A drone stands on two end frames, one behind the other. Low down on each side, a rail joins the front leg to the rear one and stops the frames from racking. Design that rail.

- The legs' facing sides are 820 mm apart and 40 mm wide; the rail's axis is 435 mm above the ground. Above it the legs run on for 1.4 m to a stiff top frame, which holds their upper ends.
- A tapped block, 36.6 × 56 mm in section and 30 long, sits at each end and takes the leg's two bolts, 16 mm above and below the axis. On both its 56 mm sides it has M5 threads at 8 and 22 mm from the leg, also 16 mm above and below the axis.
- Worst load: a hard landing on a 10° slope pushes each foot along the line with 180 N.
- Rain, mud and knocks from handling.
- 40 a year.

The push at the foot acts 435 mm below the rail and bends the leg there with 180 × 0.435 = 78 N m. The leg also carries the push on up to the top frame. Held at both ends, this upper length loads the rail with half its moment, 180 × 1.4 / 2 = 126 N m, so each joint sees about 204 N m. The rail therefore has to resist bending, not just keep the legs apart.

Rectangular 6061-T6 tube, 40 × 60 with a 1.5 mm wall, slips over the end blocks and stands with its 60 mm side along the legs, where it is stiffest. With the screw holes taken off, the stress is about 44 MPa.

Making it takes a square saw cut at 820 mm, one drilling jig and anodising.

Sixteen 5.5 mm holes, eight at each end, hold the blocks from both sides. The moment pulls on one row of four screws with 204 / 0.032 = 6.4 kN, or about 1.6 kN each. That is 213 MPa of bearing pressure in the thin wall, still under the alloy's yield strength of 240 MPa; two in a row would double it, well past that.

The model, in build123d:

```python
"""Side rail. The origin is on its axis at one leg's face; z runs along the rail, y up along the legs."""

from collections import namedtuple
from functools import cache
from math import radians, tan
from build123d import *

END_X = 430
TUBE = 40
BEAM_H = 60
WALL = 1.5
TUBE_R = 1.5
PAIR = 16                                              # two bolts of a beam joint, each side of its axis
PLUG_SCREWS = (8, 22)
SIDES = (-1, 1)
BELOW = (Align.CENTER, Align.CENTER, Align.MAX)
RIVET_D = 6
SUNK_D = {4.5: 9, RIVET_D: 7}                          # countersinks for ISO 10642 M4 and for a rivet nut's head
LEAD_IN = 0.5
PITCH = {3: 0.5, 4: 0.7, 5: 0.8, 6: 1, 8: 1.25, 10: 1.5, 12: 1, 16: 1.5, 20: 1.5}   # M12, M16 and M20 are fine threads
Bore = namedtuple("Bore", "at into d depth kind")


def bores(points, into, d, depth, kind="plain"):
    """Holes. plain, reamed, tapped and sunk go through a wall; blind is tapped and seat is reamed, each with its drill's point."""
    return [Bore(tuple(p), tuple(into), d, depth, kind) for p in points]


def lead_in(at, into, d):
    with Locations(Plane(at, z_dir=-Vector(into))):
        Cone(d / 2 - LEAD_IN, d / 2 + LEAD_IN, 2 * LEAD_IN, align=BELOW, mode=Mode.SUBTRACT)


def has_lead_in(hole):
    return hole.kind == "reamed" and hole.d > 6


def drill(*tables):
    """Cuts the holes into the piece being built."""
    for hole in (h for table in tables for h in table):
        with Locations(Plane(hole.at, z_dir=-Vector(hole.into))):
            Cylinder(hole.d / 2, hole.depth, align=BELOW, mode=Mode.SUBTRACT)
            if hole.kind == "sunk":
                Cone(0, SUNK_D[hole.d] / 2, SUNK_D[hole.d] / 2, align=BELOW, mode=Mode.SUBTRACT)
            if hole.kind in ("blind", "seat"):
                core, deep = ((hole.d - PITCH[hole.d]) / 2, hole.depth + 2.5 * PITCH[hole.d]) if hole.kind == "blind" else (hole.d / 2 - 0.1, hole.depth + 0.5)
                Cylinder(core, deep, align=BELOW, mode=Mode.SUBTRACT)
                with Locations((0, 0, -deep)):
                    Cone(0, core, core / tan(radians(59)), align=BELOW, mode=Mode.SUBTRACT)
        if has_lead_in(hole):
            lead_in(hole.at, hole.into, hole.d)


def box_section(w, h):
    with BuildSketch() as sketch:
        RectangleRounded(w, h, TUBE_R)
        Rectangle(w - 2 * WALL, h - 2 * WALL, mode=Mode.SUBTRACT)
    return sketch.sketch


def plug_screws(length, faces):
    return [h for i in faces for h in bores([(i * TUBE / 2, k * PAIR, z) for s in PLUG_SCREWS for z in (s, length - s) for k in SIDES], (-i, 0, 0), 5.5, WALL + 1)]


SIDE_RAIL_L = 2 * END_X - TUBE
SIDE_RAIL_HOLES = plug_screws(SIDE_RAIL_L, SIDES)


@cache
def make_side_rail():
    with BuildPart() as rail:
        extrude(box_section(TUBE, BEAM_H), SIDE_RAIL_L)
        drill(SIDE_RAIL_HOLES)
    return rail.part


result = make_side_rail()
```
